A removable lamp tower plugs into a robot's base as it's lowered. We need the piece that hangs under the tower's foot, guides its cables and holds that plug. 50 a year.

Datum: tower axis at the deck's top face; x right, y rear, z up. Plug: 24 x 31 mm, 24 mm long, top at z = −15, with the corner at −x, +y cut off by 5 mm. Its socket starts at z = −30.

From above come twelve 2.5 mm leads at 96 V, at x = ±2.5 and ±7.5, y = −1.5, −6.5 and −11.5, and a 10 mm conduit at (0, 9). M4 threads in the foot are at (30, −11) and (−30, 11). A 7 mm earth sleeve passes at (32, 10), and its 2 mm wire must reach the plug.

The deck's opening is 75 x 37 mm. Two bars flank you: below z = −8, stay between x = −18 and 27. The piece takes the plug's push and pull.

The shape has pockets from both ends, a keyed corner and a side slot, and the leads around it are live. An insulating plastic suits that, and 50 a year don't pay for a mould, so I print it in PETG, standing on its flange without supports.

The flange is 74 x 36 x 3.5 mm. It fits the deck's opening with 0.5 mm all round, and with M4 button heads it ends at z = −5.7, above the bars. Below it a 30 x 36 mm column goes down to z = −27, 3 mm short of the socket.

The plug sits in a keyed pocket 12 mm deep, with 0.2 mm of play on each side and walls of 2.3 to 2.8 mm. The pocket's roof at z = −15 takes the push when the plug mates, and glue on its sides takes the pull.

A 20 x 15 mm window passes all twelve leads, and a 10.3 mm hole takes the conduit. A 4 mm slot under the flange brings in the earth wire.

The part in OpenSCAD (millimetres):

```openscad
// Cable bush. Hangs under the tower's foot and carries its plug. Its two screws go up into the M4 threads in the foot, and keep the foot's layers together when the tower is lifted off.

$fn = 96;

DECK_Z = 160;
TUBE_Y = 9;
TUBE_HOLE = 10.3;
LEAD_PITCH = 5;
LEAD_ROWS = [-1.5, -6.5, -11.5];
DOCK = [24, 31];
DOCK_H = 19;
DOCK_DEPTH = 9;
DOCK_PLUG_H = 24;
DOCK_KEY = 5;
// carries the plug
BUSH = [30, 36];
BUSH_H = 27;
BUSH_FLANGE_L = 74;
BUSH_FLANGE_T = 3.5;
BUSH_SCREW = [30, -11];
// the earth sleeve passes through the flange, and its wire comes in by the slot
TOWER_EARTH = [32, 10];
EARTH_SLEEVE = [4.3, 7, 6];
EARTH_SLOT = [7, 4];
SHELF_Z = 109;
SHELF_T = 2;
SHELF_TOP = SHELF_Z + SHELF_T;
DOCK_PLUG_Z = SHELF_TOP + DOCK_H - DOCK_DEPTH;
TUBE_Z = DOCK_PLUG_Z + DOCK_PLUG_H;
CLEAR_M4 = 4.5;
BUSH_HOLES = [for (s = [1, -1]) s * BUSH_SCREW];

seat = TUBE_Z - DECK_Z;
eps = 0.01;

module circles(places, d) {
    for (place = places)
        translate(place) circle(d = d);
}

module rounded_rectangle(size, r) {
    offset(r = r) square([size[0] - 2 * r, size[1] - 2 * r], center = true);
}

// The plug's keyed section.
module dock_outline(play = 0) {
    x = (DOCK[0] + play) / 2;
    y = (DOCK[1] + play) / 2;
    polygon([[-x, -y], [x, -y], [x, y], [-x + DOCK_KEY, y], [-x, y - DOCK_KEY]]);
}

module flange() {
    translate([0, 0, -BUSH_FLANGE_T])
        linear_extrude(BUSH_FLANGE_T)
            difference() {
                rounded_rectangle([BUSH_FLANGE_L, BUSH[1]], 3);
                circles(BUSH_HOLES, CLEAR_M4);
                circles([TOWER_EARTH], EARTH_SLEEVE[1] + 0.4);
            }
}

module bush() {
    difference() {
        union() {
            flange();
            translate([0, 0, -BUSH_H])
                linear_extrude(BUSH_H) rounded_rectangle(BUSH, 3);
        }

        // the leads' and the tube's way
        translate([0, 0, seat - eps])
            linear_extrude(-seat + 2 * eps) {
                translate([0, LEAD_ROWS[1]])
                    rounded_rectangle([4 * LEAD_PITCH, 3 * LEAD_PITCH], 2);
                circles([[0, TUBE_Y]], TUBE_HOLE);
            }

        // the earth wire's way
        translate([EARTH_SLOT[0], TOWER_EARTH[1] - EARTH_SLOT[1] / 2, seat - eps])
            cube([BUSH[0], EARTH_SLOT[1], -seat - BUSH_FLANGE_T + eps]);

        // the plug's seat
        translate([0, 0, seat - BUSH_H])
            linear_extrude(BUSH_H) dock_outline(0.4);
    }
}

bush();
```
